A sliding shutter keeps hands out of a press's dies from the front. This part is its closed surface, standing on a bar that forms the lower edge. Heights count from the bar's top.

- The side rails have grooves 26 mm wide, with floors 1,881 mm apart. The bar is 1,880 mm long and 25.4 mm deep, and runs in their middle.
- With the shutter down, a fixed lintel ends at 996 mm, 15.7 mm in front of the grooves' middle. Overlap it by at least 40 mm.
- A 12 mm lock bolt then shoots across above the top edge, its underside at 1,048 mm. It holds 2 kN and must not be able to shoot in any other position.
- With the shutter up, an 8 mm latch pin enters from the front at 36 mm, 922 mm left of centre.
- A spring reel carries 450 to 550 N. The rest of the shutter weighs about 15 kg.
- Moved by hand; 20 a year.

The panel has to be closed, stiff over 1.9 m and light enough for the reel. I fold it as a shallow pan from 2.28 mm sheet steel, which needs no tooling for 20 a year. It weighs about 2.09 m² × 2.28 mm × 7.85 = 37 kg. With the other 15 kg the shutter pulls with 510 N, near the middle of the reel's range.

All four edges are folded back, to a depth of 23.4 mm. That stiffens the sheet, and the sides still run freely in the 26 mm grooves. The corners are relieved so that the folds don't collide.

At 1,046 mm high, it overlaps the lintel by 50 mm and ends 2 mm below the lock bolt. The top fold gives the bolt a broad face to hold. Once the shutter is more than 2 mm up, the panel itself stands in the bolt's way.

A 9 mm hole takes the latch pin. If the reel failed, the pin would bear with 510 / (8 × 2.28) = 28 MPa. There are two more holes of 6 mm. The panel is painted yellow with the finished shutter.

CAD program (OpenSCAD, mm):

```openscad
// Shutter panel, seen from the front: y points up and z toward the viewer.
// The origin lies halfway up the panel, in the middle of the grooves' width; the bar's top is at y = -523.05.
// SHUTTER_Z and RAIL_Z are heights above the floor, with the shutter up.

$fn = 96;

SHEET = 2.28;
SHUTTER_X = 940;
SHUTTER_Z = [1795, 2930];
SHUTTER_BAR = [25.4, 88.9];
RAIL_Z = 1920;
LATCH_X = 922;
SHUTTER_FACE = SHUTTER_BAR[0] / 2 - 2;
SHUTTER_HOLE_X = [-785, 880];
eps = 0.01;

function extent(span) = span[1] - span[0];

function bend_radius(thickness) = thickness * (thickness < 4 ? 1 : 1.25);

function corner_relief(thickness) = bend_radius(thickness) + thickness + 0.5;

// A rectangle from bottom to top, with its two top corners rounded.
module round_top(width, bottom, top, radius) {
    hull() {
        translate([-width / 2, bottom])
            square([width, top - radius - bottom]);
        for (side = [-1, 1])
            translate([side * (width / 2 - radius), top - radius])
                circle(radius);
    }
}

// Sheet with square bends, open at the bottom.
module folded(across, z, thickness) {
    inside = bend_radius(thickness);
    difference() {
        round_top(across, z[1], z[0], inside + thickness);
        round_top(across - 2 * thickness, z[1] - eps, z[0] - thickness, inside);
    }
}

// Sheet with its outer face at z[0] and four flanges that end at z[1], relieved at the corners.
module pan(size, z, thickness) {
    relief = corner_relief(thickness);
    rotate([90, 0, 0])
        linear_extrude(size[1] - 2 * relief, center = true)
            folded(size[0], z, thickness);
    rotate([90, 0, 90])
        linear_extrude(size[0] - 2 * relief, center = true)
            folded(size[1], z, thickness);
}

LATCH_PIN = 8;

height = extent(SHUTTER_Z) - SHUTTER_BAR[1];
half = SHUTTER_BAR[0] / 2;
rail_y = RAIL_Z - SHUTTER_Z[1] + height / 2;

difference() {
    pan([2 * SHUTTER_X, height], [SHUTTER_FACE, -half], SHEET);
    translate([-LATCH_X, rail_y, 0])
        cylinder(d = LATCH_PIN + 1, h = half);
    for (x = SHUTTER_HOLE_X)
        translate([x, rail_y, 0])
            cylinder(d = 6, h = half);
}
```
